Two 6 x 13 x 5 mm ball bearings carry the rotor of a drone motor, and this part keeps their inner rings 17 mm apart while it spins with the shaft at up to 7,400 rpm. It lies in a fixed tube of 11 mm bore; the inner rings measure 8.2 mm across their faces, and the shaft is 5.99 mm in diameter with a 0.4 mm chamfer at its end. The shaft is slid in by hand after both bearings are pressed home, when the part can no longer be reached, and the axial load is at most 57 N; we need 480 a year.

Two things settle the shape: the ends may touch only the inner rings, and the bore must be in line when the shaft arrives blind.

The ends are therefore 8 mm across, inside the rings' 8.2 mm, and the body swells over 1.5 mm to 10.6 mm. In the 11 mm tube it can drop only 0.2 mm off centre, which the shaft's 0.4 mm chamfer picks up. A plain 8 mm sleeve would drop 1.5 mm and block the shaft.

Once the shaft is in, the 6.1 mm bore leaves 0.055 mm of play all round, so the body can't reach the fixed tube. It is turned from 6061 bar, which is ample: 57 N on the smaller, chamfered end face is under 5 MPa. The length of 17 mm is faced after parting, since it sets the bearings' spacing.

The part in FreeCAD (millimetres):

```python
"""Bearing sleeve. Its ends touch the inner rings only; its body keeps it central until the shaft is in."""

import FreeCAD as App
import Part
from FreeCAD import Vector

LEAD_IN = 0.4
STEM_H = 27
STEM_BORE = 11
BEARING_W = 5
COLLAR_D = 8
SLEEVE_BORE, SLEEVE_D, SLEEVE_L = 6.1, STEM_BORE - 0.4, STEM_H - 2 * BEARING_W  # between the inner rings


def turned(*profile):
    """A solid of revolution about z from (diameter, z) corners."""
    points = [Vector(d / 2, 0, z) for d, z in profile]
    face = Part.Face(Part.makePolygon(points + points[:1]))
    return face.revolve(Vector(0, 0, 0), Vector(0, 0, 1), 360)


mouth, top = SLEEVE_BORE + 2 * LEAD_IN, SLEEVE_L

result = turned((SLEEVE_BORE, 0), (COLLAR_D, 0), (SLEEVE_D, 1.5), (SLEEVE_D, top - 1.5), (COLLAR_D, top), (mouth, top), (SLEEVE_BORE, top - LEAD_IN))
Part.show(result)
```
